A driverless truck has an upright plate skirt round its chassis. A removable sheet hood of about 15 kg stands above it. This part closes the skirt's top edge and gives the hood a ledge. Datum: truck midline x = 0, mast front y = 0, floor z = 0.

- Skirt: 6.35 mm plate, top edge at z 265.2. Its outer line runs through (±328, -213), (±415, -148) and (±415, 0), with outer corners of R16.35.
- Hood: 1.9 mm wall standing at z 270. Its outer line runs through (±328, -205), (±402, -144) and (±402, -1).
- An upright bulkhead, 800 wide, fills y -7.9 to 0 above the skirt.
- Two upright plates inside the skirt rise past this level from y -196 backwards.
- Sensor leads rise inside the skirt, out to x ±383.5.
- Dry indoor use; 150 a year.

The ledge must follow five sides of the skirt without a gap. Folding it from the skirt would mean notching the flange at all four upright bends, so I make it a separate flat ring, open at the back, laser cut from S235 and welded on.

Plate of 4.76 mm fills the step from 265.2 to 270. The outer edge repeats the skirt's line and its R16.35 corners, so the two finish flush.

At the front the strip is 16 mm wide. It ends at y -197, which is 6 mm inside the hood's wall and 1 mm short of the upright plates. At the sides it is 30 mm wide, which supports the hood's wall with 15 mm to spare and still leaves the leads free at x 385. At the back each end is notched to pass the bulkhead with 0.5 mm of play, and it stops at the mast.

The model, in FreeCAD:

```python
"""Skirt rim."""

import FreeCAD as App
import Part
from FreeCAD import Vector
from math import hypot

T5 = 4.76
T6 = 6.35
T8 = 7.94
RAIL_X = 415
SKIRT_Y, SKIRT_CORNER, SKIRT_TOP, SKIRT_R = -213, (328, -148), 270, 10


def both_sides(half):
    """A path from the left rear round the front to the right rear, from its right half."""
    return [(-x, y) for x, y in half[::-1]] + half


def corners(shape, points):
    """The upright edges that stand on the given points."""
    return [e for e in shape.Edges
            if any(hypot(e.CenterOfMass.x - x, e.CenterOfMass.y - y) < 1e-4 for x, y in points)]


SKIRT_PATH = both_sides([(SKIRT_CORNER[0], SKIRT_Y), (RAIL_X, SKIRT_CORNER[1]), (RAIL_X, 0)])
RIM_Z, RIM_FRONT, RIM_SIDE = SKIRT_TOP - T5, 16, 30
BULKHEAD_X = 400
BULKHEAD = -T8  # its front face


def make_skirt_rim():
    inner = both_sides([
        (SKIRT_CORNER[0] - 10, SKIRT_Y + RIM_FRONT),
        (RAIL_X - RIM_SIDE, SKIRT_CORNER[1]),
        (RAIL_X - RIM_SIDE, BULKHEAD),
        (BULKHEAD_X + 0.5, BULKHEAD),
        (BULKHEAD_X + 0.5, 0),
    ])
    points = [Vector(x, y, RIM_Z) for x, y in SKIRT_PATH + inner[::-1]]
    flat = Part.Face(Part.makePolygon(points + points[:1]))
    rim = flat.extrude(Vector(0, 0, T5))
    return rim.makeFillet(SKIRT_R + T6, corners(rim, SKIRT_PATH[1:-1]))


result = make_skirt_rim()
Part.show(result)
```
